Design the front cover of a small humanoid's chest. It hides the servos, carries a stop button and is gripped when the robot is lifted (40 N). Datum: front face of an upright metal plate, on the centreline at shoulder height.

- Fixing holes in the plate: 45 mm to each side, 21 mm up.
- A rear cover with 2 mm walls meets this one 0.5 mm ahead of the plate, and its lip reaches 1.5 mm into this one with 0.2 mm play. Its outline is 141 mm wide, from 34 mm above to 56.5 mm below the datum, with 15 mm upper corners and lower flanks that slope in at 45° to a 61.5 mm base, measured before its corners are rounded by 25 mm.
- Shoulder servos, 20 mm high, reach 45.5 mm forward and 70 mm to each side. Arm brackets begin at 75 mm.
- A neck servo, 20 mm wide, also reaches 45.5 mm forward and rises through the top; its bracket begins 45 mm up.
- Waist struts need a 100 x 55 mm opening below, centred 25.5 mm ahead.
- The button needs a 12 mm panel hole at shoulder height, reaches 16 mm behind the front face and takes a 2 N press.

20 a year, indoors.

At 20 a year a mould is not worth its price, and a rounded shell would need many supports in filament. I have it sintered in PA12 with 2 mm walls.

The front stands 63.5 mm ahead of the plate, with 15 mm rounded edges at the top and sides, and 45° lower flanks that meet it in a square edge. Slots 20.6 mm wide clear the three servos by 0.3 mm a side and run to the rear edge, so the shell slides on from the front after the servos are fitted. A mouth below, 106 mm wide and open to the rear, clears the struts.

Two 6 mm columns run from the front wall back to the plate. Screws enter them from behind, into pilots 10.5 mm deep, so none show in front. In a lift the columns, 62 mm long, are too slender to carry 20 N each: they would bend by 3.7 mm. Instead the shell rises 0.3 mm, until the lower edges of its side slots press on the shoulder servos and its flanks on the rear cover's lip. These carry the robot, and each column takes under 2 N.

The button's hole is 12.3 mm, in the plain 2 mm front wall.

CAD program (build123d, mm):

```python
"""Chest shell. The brief's datum lies at (0, 25.5, 630); the front faces -y, and z is up."""

from functools import cache
from build123d import *

PILOT = 2.3
PILOT_DEPTH = 9.5
BOSS_D = 7.0
PLAY = 0.3
WALL = 2.0  # of all shells
SERVO_W = 20.0
SERVO_NOSE = 10.0
MOUNT_X = 19.0
SHEET = 2.0  # thickness of the plate
LONG_BACK = 28.5
SHORT_BACK = 16.5
SHORT_REACH = MOUNT_X + SHORT_BACK  # servo's shaft to the front of the plate
ARM_Y = -10.0
WAIST_Z = 584.5
SHOULDER_Z = 630.0
PLUG_WAY = (6.5, 11.0, 1.5)
BLOCK_R = 4.5
CHEST_W, CHEST_FRONT, CHEST_REAR, CHEST_BOTTOM, CHEST_TOP, CHEST_R = 141.0, -38.0, 40.0, 573.5, 664.0, 15.0
CHEST_CHIN_W, CHEST_CHIN_R = 61.5, 25.0
CHEST_SPLIT, CHEST_MOUTH = CHEST_REAR - CHEST_R, (106.0, 60.0)
CHEST_SCREWS = [(s * 45.0, 651.0) for s in (1, -1)]  # hold the shell to the plate, from behind
FRAME_Z, FRAME_Y = WAIST_Z + LONG_BACK, ARM_Y + SHORT_REACH  # top of the mouth, front of the plate
BUTTON_THREAD = 12.0
HEAD_SINK = 1.0
HIGH = (Align.CENTER, Align.CENTER, Align.MAX)


def across(y):
    """The plane of x and z at y; it extrudes toward the front."""
    return Plane.XZ.offset(-y)


def drill(plane, points, d, depth, both=False, mode=Mode.SUBTRACT):
    """Round holes, or bosses, from a plane of the piece in hand."""
    with BuildSketch(plane) as rounds:
        with Locations(*points):
            Circle(d / 2)
    extrude(rounds.sketch, amount=depth, both=both, mode=mode)


def bosses(plane, points, height, d=BOSS_D):
    drill(plane, points, d, height, mode=Mode.ADD)


def rounded(plane, w, h, r, at=(0, 0), rim=0):
    """A rectangle with round corners, or its rim alone."""
    with BuildSketch(plane) as outline:
        with Locations(at):
            RectangleRounded(w, h, r)
            if rim:
                RectangleRounded(w - 2 * rim, h - 2 * rim, r - rim, mode=Mode.SUBTRACT)
    return outline.sketch


@cache
def chest_form(inset):
    """The chest's skin, or what lies inset within it."""
    chin, reach = CHEST_CHIN_W / 2, CHEST_TOP - CHEST_BOTTOM + CHEST_R
    with BuildPart() as form:
        with Locations((0, (CHEST_FRONT + CHEST_REAR) / 2, CHEST_TOP - inset)):
            Box(CHEST_W - 2 * inset, CHEST_REAR - CHEST_FRONT - 2 * inset, 2 * reach, align=HIGH)
        fillet(form.edges(), CHEST_R - inset)
        with BuildSketch(Plane.XZ) as flanks:
            Polygon((chin, CHEST_BOTTOM), (chin + reach, CHEST_BOTTOM + reach), (-chin - reach, CHEST_BOTTOM + reach), (-chin, CHEST_BOTTOM), align=None)
            fillet(flanks.vertices().group_by(Axis.Y)[0], CHEST_CHIN_R)
            if inset:
                offset(amount=-inset, kind=Kind.INTERSECTION)
        extrude(amount=CHEST_W, both=True, mode=Mode.INTERSECT)
    return form.part


@cache
def chest_openings():
    """Slots for the three servos, and the mouth for the waist and its struts."""
    start, gap = ARM_Y - SERVO_NOSE - PLAY, SERVO_W + 2 * PLAY
    rearward = (Align.CENTER, Align.MIN, Align.CENTER)
    with BuildPart() as openings:
        with Locations(*[(s * CHEST_W / 2, start, SHOULDER_Z) for s in (1, -1)]):
            Box(gap, FRAME_Y + PLAY - start, gap, align=rearward)
        with Locations((0, start, CHEST_TOP)):
            Box(gap, FRAME_Y + SHEET + PLUG_WAY[0] - start, gap, align=rearward)
        extrude(rounded(Plane.XY.offset(FRAME_Z), *CHEST_MOUTH, BLOCK_R), amount=-CHEST_W)
    return openings.part


@cache
def make_chest_shell():
    skin, room, openings = chest_form(0), chest_form(WALL), chest_openings()
    with BuildPart() as shell:
        add(skin)
        add(room, mode=Mode.SUBTRACT)
        split(bisect_by=across(CHEST_SPLIT), keep=Keep.TOP)
        add(openings, mode=Mode.SUBTRACT)
        bosses(across(FRAME_Y), CHEST_SCREWS, FRAME_Y - CHEST_FRONT - WALL * 0.9, BOSS_D - 1)
        drill(across(FRAME_Y), CHEST_SCREWS, PILOT, PILOT_DEPTH + HEAD_SINK)
        drill(across(CHEST_FRONT), [(0, SHOULDER_Z)], BUTTON_THREAD + PLAY, -WALL)
    return shell.part


result = make_chest_shell()
```
